- Job: the last guide for filler wire, 1.0 or 1.2 mm, before it enters a laser weld.
- Datum: lower end of a straight guide tube, on the wire's axis.
- Tube: 10 mm outside, 5 mm bore, with an M6 thread 9 mm deep in its end. The wire may lie anywhere in that bore.
- The wire axis meets the beam 43 mm beyond the datum, at 32 degrees to it. About 15 mm of free wire is wanted there.
- Neighbour: a gas nozzle on the beam axis. Its mouth is 12 mm above the meeting point and 6.8 mm across, and it widens to 20 mm over 25 mm of height.
- Wire runs at up to 9 m/min; the piece wears and is replaced.
- 300 a year, spares apart.

To leave 15 mm of free wire, the nozzle stands 28 mm out of the tube. Its body is 8 mm across, then tapers over the last 16 mm to 3.6 mm at the tip, which passes the gas nozzle with about 2.5 mm to spare.

The wire hole is 1.6 mm, so both wires run freely, and it is drilled from both ends because the piece is 35 mm long. Wire lying on the wall of the 5 mm bore has its centre up to 2.0 mm off the axis. The entry cone opens to 4.2 mm diameter, so even then the wire's centre falls inside it. Its edge does not: it lies 2.5 mm off the axis, 0.4 mm outside the cone's rim, and a square-cut end can stop on the nozzle's end face. The cone can't open to 5 mm, because the M6 thread's root is only about 4.8 mm across. So new wire is run out of the bare tube first, and the nozzle is then slipped over it and screwed in.

C360 brass turns and drills cleanly at these small sizes, so a worn piece is cheap to replace. An M6 thread with a 2 mm relief lets the shoulder seat on the tube.

The part in CadQuery (millimetres):

```python
"""Wire nozzle."""

import math
import cadquery as cq

TIP_D = 8
TIP_L = 28
TIP_BORE, TIP_MOUTH = 1.6, 2.1  # a mouth is the radius of an entry cone


def funnel(mouth, bore, z, way):
    """The two corners of a 60 degree cone that leads wire into a bore."""
    return [(mouth, z), (bore, z + way * (mouth - bore) / math.tan(math.radians(30)))]


WIRE_TIP_PROFILE = [(TIP_BORE / 2, -TIP_L), (1.8, -TIP_L), (TIP_D / 2, -12), (TIP_D / 2, 0), (2.3, 0), (2.3, 2), (3, 2), (3, 6.4), (2.4, 7),
                    *funnel(TIP_MOUTH, TIP_BORE / 2, 7, -1)]

result = cq.Workplane("XZ").polyline(WIRE_TIP_PROFILE).close().revolve(360, (0, 0, 0), (0, 1, 0))
```
